A toy robot's white right shoulder needs a black accent on its front, raised enough to feel like armour. Positions in mm: o outward from the robot's middle, z above the floor.

The shoulder's skin is a dome. Take an origin at (o 50, z 229), u upward but leaning 14.5° outward, and v square to it, outward. The dome reaches up to u 113 and stands 39 to 40 ahead of the seam from v −3 to 14, and 32.5 at v 27. A raised strip covers v −3.8 to 0.8. The shoulder's outer face, where the arm turns, cuts the dome along a line through (85, 258.8) that leans 25° outward.

The skin is of ABS, 1.9 thick, and has two 3.1 mm holes, drilled straight back, at (74, 268) and (87, 308).

Children will pick at it, and the toy may land on it. Its edges must be safe to touch. 100,000 a year are needed.

The colour decides that this is a separate piece: a moulded black part needs no masking or paint and can't wear through. ABS glues well to the ABS shell.

Its inner edge runs beside the raised strip and its outer edge roughly parallel to the arm's face, about 8 to 10 mm in from it, so the panel looks fitted to both. It widens upward from a corner near (57.8, 248.6) to about z 311, then closes to a crest near z 340.

The back follows the dome with a 0.08 mm gap, and the wall is 1.2 mm thick, enough to cast a shadow line without standing out where fingers can lift it. Near the top it rises 2 mm more, to about 3 mm above the dome, and forms the shoulder's tip; there a finger can catch it, and only the glue resists. So the glue must reach right up to the tip, and before the panel goes into production, glued samples must withstand a forward pull of 90 N there, as is usual in toy testing. That edge would end thin, so a cut from behind blunts it. Cut to its outline alone, the panel would have sharp edges all round, which aren't safe to touch, so all exposed edges are rounded by 0.3 mm. The tip's corner is rounder, so that this rounding runs on past it.

Two pegs with draft go through the skin and 0.3 mm beyond; they place the panel, and glue holds it. Each is 3 mm where it enters the skin. That leaves 0.1 mm of play in its 3.1 mm hole, so the panel's tip can shift by only 0.13 mm and stays clear of the raised strip. The skin lies 8.5 mm deeper at the upper peg: if both pegs were 3 mm at 42 mm ahead of the seam, just in front of the panel, draft would thin the upper one to 2.6 at the skin, and with nearly 0.5 mm of play the tip could shift until it touches the strip. Solid pegs of this size behind a 1.2 mm wall would also draw sink marks into the front, so each has a 1.6 mm core hole from its end down to the panel's back, which leaves a wall of about 0.7 mm. It moulds front to back on a curved parting.

The model, in CadQuery:

```python
"""Right panel."""

import math
import cadquery as cq

WALL = 1.9
DRAFT = 0.9
SKIN_DRAFT = 3
END_DRAFT = 1
PEG_D, PEG_CORE = 3, 1.6  # where a peg enters the skin
EDGE_R = 0.3
FAIRING = 40  # passes that draw a loft to its sections
SECTIONS = 32  # steps from one end of a loft to the other
ARMOUR_FOOT, ARMOUR_LEAN = (50, 229), 14.5
ARMOUR_ROWS = [(-23, 14, 85, 25, 50), (-9, 4, 105, 35.5, 52), (-3, 1.5, 112, 39, 52), (2, 1.5, 113, 40, 52), (14, 6.5, 109.5, 39.5, 52), (27, 14, 102, 32.5, 54), (39, 30, 89, 23, 58)]
ARMOUR_FULL = (0.52, 0.58)  # fullness at the top and at the foot: 0.55 is an ellipse, 1 nearly square
PANEL, PANEL_T = [(57.8, 248.6, 1.6), (72, 254.5, 1), (100, 311, 1), (91.5, 328, 25), (80.5, 341.5, 1.5)], 1.3
PANEL_BACK = [(-13, 240), (-13, 325.4, 15), (0, 345.4), (0, 240)]  # cut off behind, which blunts the upper edge
PANEL_CREST = 2  # extra height of the panel's tip, on top of PANEL_T
PANEL_PEGS = [(74, 268, 38.9), (87, 308, 30.4)]  # x, z, and how far the skin lies ahead of the seam


def slope(degrees):
    return math.tan(math.radians(degrees))


def outline(work, points):
    """A closed outline on a workplane; a point is (u, v) or (u, v, corner radius)."""
    p = [cq.Vector(q[0], q[1]) for q in points]
    for k, q in enumerate(points):
        a, b = (p[k - 1] - p[k]).normalized(), (p[(k + 1) % len(p)] - p[k]).normalized()
        radius, half = q[2] if len(q) > 2 else 0, a.getAngle(b) / 2
        run = radius / math.tan(half)
        start, end = p[k] + a * run, p[k] + b * run
        work = work.lineTo(start.x, start.y) if k else work.moveTo(start.x, start.y)
        if radius:
            middle = p[k] + (a + b).normalized() * (radius / math.sin(half) - radius)
            work = work.threePointArc((middle.x, middle.y), (end.x, end.y))
    return work.close()


def between(rows, v):
    """The row at v, on curves that pass through the given rows and never overshoot them."""
    k = min(max(sum(r[0] <= v for r in rows) - 1, 0), len(rows) - 2)
    step = rows[k + 1][0] - rows[k][0]
    t = min(max((v - rows[k][0]) / step, 0), 1)
    out = [v]
    for i in range(1, len(rows[0])):
        p, q, r = ((rows[j + 1][i] - rows[j][i]) / (rows[j + 1][0] - rows[j][0]) for j in (max(k - 1, 0), k, min(k + 1, len(rows) - 2)))
        m0, m1 = (2 * a * q / (a + q) if a * q > 0 else 0 for a in (p, r))
        out.append((1 + 2 * t) * (1 - t) ** 2 * rows[k][i] + t * t * (3 - 2 * t) * rows[k + 1][i] + step * t * (1 - t) * ((1 - t) * m0 - t * m1))
    return out


def arch(plane, a, b, high, crown, full, drop=0, tilt=0):
    """Half a section, from rim point a over a crown to rim point b."""
    a, b = (plane.toWorldCoords((*p, -drop)) for p in (a, b))
    up = (plane.zDir + plane.yDir * tilt) * (high + drop)
    foot = a + (b - a) * crown
    first, second = (
        [p, p + up * k + (foot - p).normalized() * min(k * high * slope(SKIN_DRAFT), 0.25 * (foot - p).Length), foot + up + (p - foot) * k]
        for p, k in zip((a, b), full)
    )
    return [*first, foot + up, *reversed(second)]


def blend(n, t):
    """The weights of a Bezier curve's n + 1 poles at t."""
    return [math.comb(n, j) * t**j * (1 - t) ** (n - j) for j in range(n + 1)]


def faired(values):
    """The poles of a smooth curve through evenly spaced values."""
    n, poles = len(values) - 1, values
    blends = [blend(n, i / n) for i in range(n + 1)]
    for _ in range(FAIRING):
        poles = [pole + value - sum(w * p for w, p in zip(weights, poles)) for pole, value, weights in zip(poles, values, blends)]
    return poles


def lofted(run):
    """A half body lofted through a run of arches."""
    rails = [[faired(values) for values in zip(*(p.toTuple() for p in rail))] for rail in zip(*run)]
    wires = []
    for i in range(SECTIONS + 1):
        weights = blend(len(run) - 1, i / SECTIONS)
        p = [cq.Vector(*[sum(w * pole for w, pole in zip(weights, poles)) for poles in rail]) for rail in rails]
        wires.append(cq.Wire.assembleEdges([cq.Edge.makeBezier(p[:4]), cq.Edge.makeBezier(p[3:]), cq.Edge.makeLine(p[6], p[0])]))
    return cq.Workplane(obj=cq.Solid.makeLoft(wires))


# A plane on the seam, with u downward and v outward; its top leans outward.
LEAN = math.radians(ARMOUR_LEAN)
RIM = cq.Plane(origin=(ARMOUR_FOOT[0], 0, ARMOUR_FOOT[1]), xDir=(-math.sin(LEAN), 0, -math.cos(LEAN)), normal=(0, -1, 0))


def lens(wall=0, crest=0, count=17):
    """The front half of the armour's smooth body. With a wall it is the room inside; a negative wall grows the body."""
    # v, u0, u1, height, u of the crown
    rows = [(v, -top - crest * (v < 10), -foot, deep, -crown) for v, foot, top, deep, crown in ARMOUR_ROWS]
    v0, v1 = rows[0][0] + wall, rows[-1][0] - wall
    least, most = (min, max) if wall >= 0 else (max, min)
    fine = []
    for k in range(121):
        v = v0 + (v1 - v0) * k / 120
        near = [(between(rows, v + abs(wall) * math.sin(t)), wall * math.cos(t)) for t in (j * math.pi / 16 for j in range(-7, 8))]
        fine.append((v, most(r[1] + w for r, w in near), least(r[2] - w for r, w in near), least(r[3] - w for r, w in near), between(rows, v)[4]))
    run = [0]
    for a, b in zip(fine, fine[1:]):
        run.append(run[-1] + math.hypot(b[0] - a[0], (b[1] - a[1]) / 1.5, (b[2] - a[2]) / 1.5))
    along = [(s, *row) for s, row in zip(run, fine)]

    def section(v, u0, u1, height, crown):
        tilt = slope(END_DRAFT) * (v0 + v1 - 2 * v) / (v1 - v0)
        return arch(RIM, (u0, v), (u1, v), height, (crown - u0) / (u1 - u0), ARMOUR_FULL, drop=0.5 * (wall > 0), tilt=tilt)

    return lofted([section(*between(along, run[-1] * k / (count - 1))[1:]) for k in range(count)])


def panel_peg(x, z, skin):
    """PEG_D across where it enters the skin, with a core hole that ends at the panel's back."""
    s = slope(DRAFT)
    return (
        cq.Workplane("XY", origin=(x, -skin, z))
        .polyline([(PEG_CORE / 2 - 3 * s, -3), (PEG_D / 2 + 3 * s, -3), (PEG_D / 2 - 8 * s, 8), (PEG_CORE / 2 + 8 * s, 8)])
        .close()
        .revolve(360, (0, 0), (0, 1))
    )


def rounded(slab):
    """Front and back are rounded all round, where they meet the sides."""
    edges = [e for f in slab.faces().vals() if abs(f.normalAt().y) > 0.3 for e in f.Edges()]
    return slab.newObject([e for e in edges if sum(e.isSame(other) for other in edges) == 1]).fillet(EDGE_R)


def make_left_panel():
    """A slab is rounded first, and then hollowed to fit the dome."""
    sides = outline(cq.Workplane("XZ", origin=(0, -3, 0)), PANEL).offset2D(0.4).extrude(47, taper=1)
    back = outline(cq.Workplane("YZ", origin=(40, 0, 0)), PANEL_BACK).extrude(70)
    slab = lens(-PANEL_T, PANEL_CREST).intersect(sides).cut(back)
    dome = lens(-0.08)
    for peg in PANEL_PEGS:
        dome = dome.cut(panel_peg(*peg))
    return rounded(slab).cut(dome).cut(lens(WALL + 0.3))


result = make_left_panel().mirror("YZ")
```
